- Needed: 600 a year, for the lift of a small sampler.
- It joins the lower ends of two lift rods and sits on the nut of a lead screw, which raises it 145 mm.
- Datum: top of the nut's flange, midway between the rods; y points back.
- Rods: tubes 11.96 outside, 10 inside, at x = ±15. A 2.5 mm lead enters each from below through a rubber grommet made for a 4 mm hole in a 1 mm panel.
- Nut: axis at y = 18, flange 28 x 16 x 5.8 with 5.5 holes at x = ±10, barrel 10.2 across and 10 high above the flange. It must be free to shift at least 0.5 sideways, as screw and rods are never quite parallel.
- A switch flag 0.8 thick, with 2.9 holes 8 apart, has its middle plane at y = -12.4.
- A rubber stop, 13 across at its top, meets the underside at y = -2.
- Room: x = ±28, y = -19 to 16; between x = ±16 it reaches back to y = 34.
- Force from the nut: 84 N at most.

Rods and nut have to keep their places to each other, so their seats are cut in one set-up, in a block milled from aluminium 6061.

The thickness follows from the rods. Each stands in a seat 11 deep over a floor of 1 mm with a 4 mm hole, which is just what the grommet needs. That makes 12. An M4 set screw from the front locks each rod, with 6 mm of thread in the front wall.

The plan is a T. A bar 50 wide carries the rods and leaves 4 mm outside each seat; a tail 28 wide reaches back over the nut. The front face is at y = -12, so the flag lies in its plane.

The nut's barrel has a 12 mm hole, 0.9 free all round. Two M3 threads take shoulder screws of 4 mm in the nut's 5.5 holes, so it floats 0.75 each way while the lifted weight rests on its flange.

The part in OpenSCAD (millimetres):

```openscad
/* Yoke. Joins the rods' lower ends and rests on the lead nut's flange. Origin underneath, between the rods. */

$fn = 96;

ROD_D = 12;
ROD_PITCH = 30;
RODS = [[-ROD_PITCH / 2, 0], [ROD_PITCH / 2, 0]];
LEAD_Y = 18;
YOKE_T = 12;
YOKE_W = 50;
YOKE_FRONT = -12;
YOKE_REAR = 10;
YOKE_TAIL = 14;
YOKE_END = 27;
ROD_SEAT = 11;
ROD_WAY = 4;
SET_SCREW_Z = 7;
NUT_SEAT = 12;
NUT_HOLES = [[-10, 0], [10, 0]];
LIFT_FLAG_HOLES = 8;
LIFT_FLAG_THREAD = 6.5;
PITCH = [[2.5, 0.45], [3, 0.5], [4, 0.7], [5, 0.8], [6, 1]];
LEAD_IN = 0.4;
eps = 0.01;

function drill_point(d) = d / 2 / tan(59);

function tap_drill(d) = d - lookup(d, PITCH);

// A rectangle between its four edges.
module span(x0, x1, y0, y1) {
    translate([x0, y0]) square([x1 - x0, y1 - y0]);
}

// Turns a cutter to go in from the front face at x, z.
module from_front(x, z) {
    translate([x, YOKE_FRONT, z]) rotate([90, 0, 0]) children();
}

// A flat or through hole, down from the origin.
module hole(d, depth) {
    translate([0, 0, -depth]) cylinder(d = d, h = depth + eps);
}

// A drilled hole with its point.
module blind(d, depth) {
    rotate_extrude()
        polygon([[0, eps], [d / 2, eps], [d / 2, -depth], [0, -depth - drill_point(d)]]);
}

// A blind thread, drilled three pitches deeper.
module tapped(d, depth) {
    blind(tap_drill(d), depth + 3 * lookup(d, PITCH));
    hole(d, depth);
}

module lead_in(d) {
    translate([0, 0, -LEAD_IN - eps])
        cylinder(r1 = d / 2 - eps, r2 = d / 2 + LEAD_IN + eps, h = LEAD_IN + 2 * eps);
}

module plan() {
    difference() {
        // Outer corners 3, inner corners 5.5
        offset(r = 3) offset(delta = -3)
            offset(r = -5.5) offset(delta = 5.5)
                union() {
                    span(-YOKE_W / 2, YOKE_W / 2, YOKE_FRONT, YOKE_REAR);
                    span(-YOKE_TAIL, YOKE_TAIL, YOKE_REAR - 1, YOKE_END);
                }
        for (p = RODS) translate(p) circle(d = ROD_WAY);
        translate([0, LEAD_Y]) {
            circle(d = NUT_SEAT);
            for (p = NUT_HOLES) translate(p) circle(d = 3);
        }
    }
}

difference() {
    linear_extrude(YOKE_T) plan();

    for (p = RODS)
        translate([p[0], p[1], YOKE_T]) {
            hole(ROD_D, ROD_SEAT);
            lead_in(ROD_D);
        }

    translate([0, LEAD_Y, 0]) mirror([0, 0, 1]) lead_in(NUT_SEAT);

    for (p = RODS)
        from_front(p[0], SET_SCREW_Z) hole(4, -YOKE_FRONT);

    for (side = [-1, 1])
        from_front(side * LIFT_FLAG_HOLES / 2, YOKE_T / 2) tapped(2.5, LIFT_FLAG_THREAD);
}
```
